Foot plate of a screw-driven lift, 150 a year. Origin on the screw's axis; y points to the motor.

- Floor below: M12 threads at x = ±150, y = -70, 70, 190.
- On top: two steel channels, x = 100 to 180 each side, y = ±120.
- Bearing housing: 62 across, passing through; four M6 on a 76 circle at 45°.
- Brake, from below: four M5 on an 83 circle, on the axes. Its 4 mm lead passes at (0, -61).
- Buffers: M6 at (±62, 0). Motor posts: M6 at (±52, 139.5) and (±52, 203.5).
- Chain bolts M10 at (50, 98) and (-50, -98) pull up 1.3 kN through a 56 mm disc drawn flat against the underside. A spring, 16 across and 9 long when pressed, must vanish above each disc.
- Switches M12 x 1 at (70, 98) and (-70, -98).
- Tilting moment: 1,400 Nm.
- Room: 420 x 380.

One plate ties the channels, screw, motor and chains together. The positions of screw, motor and chains depend on one drilling; the channels have no holes in the plate, so a jig must set them to that drilling while they are welded. I use S235, since the channels are welded on.

The thickness is 15. The springs need seats 17 across and 9 deep, milled from below, and 6 mm remains over them. That floor bears only the spring; the chain's pull goes through the disc into the full plate. It also gives the M6 holes 15 mm of thread, tapped through.

The tilting moment is worst toward the motor. Even if only the rear pair of M12 held, 282 from the plate's far edge, each would take 1,400 / 0.282 / 2 = 2.5 kN, which is light.

The outline is 380 × 336, from y = -124 to 212. It leaves 10 mm beside the channels and 4 mm behind them for welds, and 8.5 mm beyond the centres of the last motor screws. The central hole is 62.4, a loose fit round the bearing housing.

A laser cuts the outline, then drill and mill follow.

The model, in build123d:

```python
"""Lift base."""

from collections import namedtuple
from math import hypot
from build123d import *

LIFT_BASE, BASE_Y = (380, 336, 15), 44
CHAIN_X = 50
ROLLER_Y = 76
ROLLER_PITCH = 44
ANCHOR = 10
SPRING_SEAT = (17, 9)
SLACK_SWITCH = 20
MOTOR_Y = 171.5
SUPPORT_D = 62
BRAKE_CIRCLE = 83
BRAKE_LEAD_Y = -61
PITCH = {3: 0.5, 4: 0.7, 5: 0.8, 6: 1, 8: 1.25, 10: 1.5, 12: 1.75}
CLEARANCE = {3: 3.4, 4: 4.5, 5: 5.5, 6: 6.6, 8: 9, 10: 11, 12: 13.5}  # ISO 273
FLIP = Rot(180, 0, 0)
Holes = namedtuple("Holes", "places d depth through tap pitch thread sink reamed", defaults=(True, 0, 0, 0, 0, False))


def clear(places, m, depth):
    return Holes(places, CLEARANCE[m], depth)


def tapped(places, m, length, through=False, pitch=None):
    pitch = pitch or PITCH[m]
    core = round((m - pitch) * 20) / 20
    return Holes(places, core, length if through else length + 2.5 * pitch, through, m, pitch, length)


def circle(count, d, z=0, start=0, down=False):
    return [Rot(0, 0, start + k * 360 / count) * Pos(d / 2, 0, z) * (FLIP if down else Location()) for k in range(count)]


def spots(points, z=0, down=False):
    return [Pos(x, y, z) * (FLIP if down else Location()) for x, y in points]


def corners(x, y, centre=(0, 0)):
    return [(centre[0] + a * x, centre[1] + b * y) for a in (-1, 1) for b in (-1, 1)]


def moved(place, places):
    return [place * p for p in places]


def drill(*rows):
    for row in rows:
        depth = row.depth + 0.4 * row.through
        r = max(row.tap, row.d) / 2
        mouth = [(row.sink / 2 + 0.3, 0.3), (r, r - row.sink / 2)] if row.sink else [(r, 0.3)]
        foot = [(r, -row.thread), (row.d / 2, -row.thread), (row.d / 2, -depth)] if row.tap and row.thread < row.depth else [(r, -depth)]
        half = [(0, 0.3), *mouth, *foot, (0, -depth - 0.29 * row.d * row.reamed)]
        tool = Solid.revolve(Face(Wire.make_polygon([(r, 0, z) for r, z in half])), 360, Axis.Z)
        add([tool.moved(place) for place in row.places], mode=Mode.SUBTRACT)


def chamfered(points):
    """Corners (r, z), or (r, z, chamfer) where the edge is broken."""
    out = []
    for k, (r, z, *cut) in enumerate(points):
        for r1, z1, *_ in (points[k - 1], points[(k + 1) % len(points)]) if cut else ():
            share = cut[0] / hypot(r1 - r, z1 - z)
            out.append((r + (r1 - r) * share, z + (z1 - z) * share))
        out += [] if cut else [(r, z)]
    return out


def outline(points):
    """A sketch from corners (x, y), or (x, y, radius) where they are rounded."""
    with BuildSketch() as sketch:
        Polygon(*[p[:2] for p in points], align=None)
        for x, y, *radius in points:
            if radius:
                fillet(sketch.vertices().sort_by_distance((x, y, 0))[0], radius[0])
    return sketch.sketch


def turn(section, mode=Mode.ADD, at=Location(), rounded=False):
    """Revolves a half section (r, z) about the z axis of a place. A third size is a corner's chamfer, or its radius."""
    revolve(at * Plane.XZ.location * outline(section if rounded else chamfered(section)), Axis.Z.located(at), mode=mode)


def ring(d, bore, z0, z1, mode=Mode.ADD, at=Location()):
    turn([(bore / 2, z0), (d / 2, z0), (d / 2, z1), (bore / 2, z1)], mode, at)


def block(x, y, z0, z1, radius=0, mode=Mode.ADD, at=Location()):
    with BuildSketch(Plane(at * Pos(0, 0, z0))) as sketch:
        RectangleRounded(x, y, radius) if radius else Rectangle(x, y)
    extrude(sketch.sketch, z1 - z0, mode=mode)


BASE_BOLTS = [(x, y) for x in (-150, 150) for y in (-70, 70, 190)]
BASE_BUFFERS = [(-62, 0), (62, 0)]
MOTOR_POSTS = corners(52, 32, (0, MOTOR_Y))
SUPPORT_CIRCLE = 76


def both_sides(places):
    return places + moved(Rot(0, 0, 180), places)


def base_anchors(z):
    return both_sides(spots([(CHAIN_X, ROLLER_Y + ROLLER_PITCH / 2)], z))


def slack_switches(z):
    return [anchor * Pos(SLACK_SWITCH, 0, 0) for anchor in base_anchors(z)]


def brake_screws(z):
    return circle(4, BRAKE_CIRCLE, z, down=True)


def lift_base_holes():
    t = LIFT_BASE[2]
    return [clear(spots(BASE_BOLTS, t), 12, t), tapped(spots(BASE_BUFFERS + MOTOR_POSTS, t) + circle(4, SUPPORT_CIRCLE, t, 45), 6, t, True),
            clear(base_anchors(t), ANCHOR, t), tapped(slack_switches(t), 12, t, True, 1), tapped(brake_screws(0), 5, t, True),
            Holes(spots([(0, BRAKE_LEAD_Y)], t), 10, t)]


with BuildPart() as base:
    block(LIFT_BASE[0], LIFT_BASE[1], 0, LIFT_BASE[2], 10, at=Pos(0, BASE_Y, 0))
    ring(SUPPORT_D + 0.4, 0, 0, LIFT_BASE[2], Mode.SUBTRACT)
    drill(*lift_base_holes(), Holes([anchor * FLIP for anchor in base_anchors(0)], *SPRING_SEAT, False))

result = base.part
```
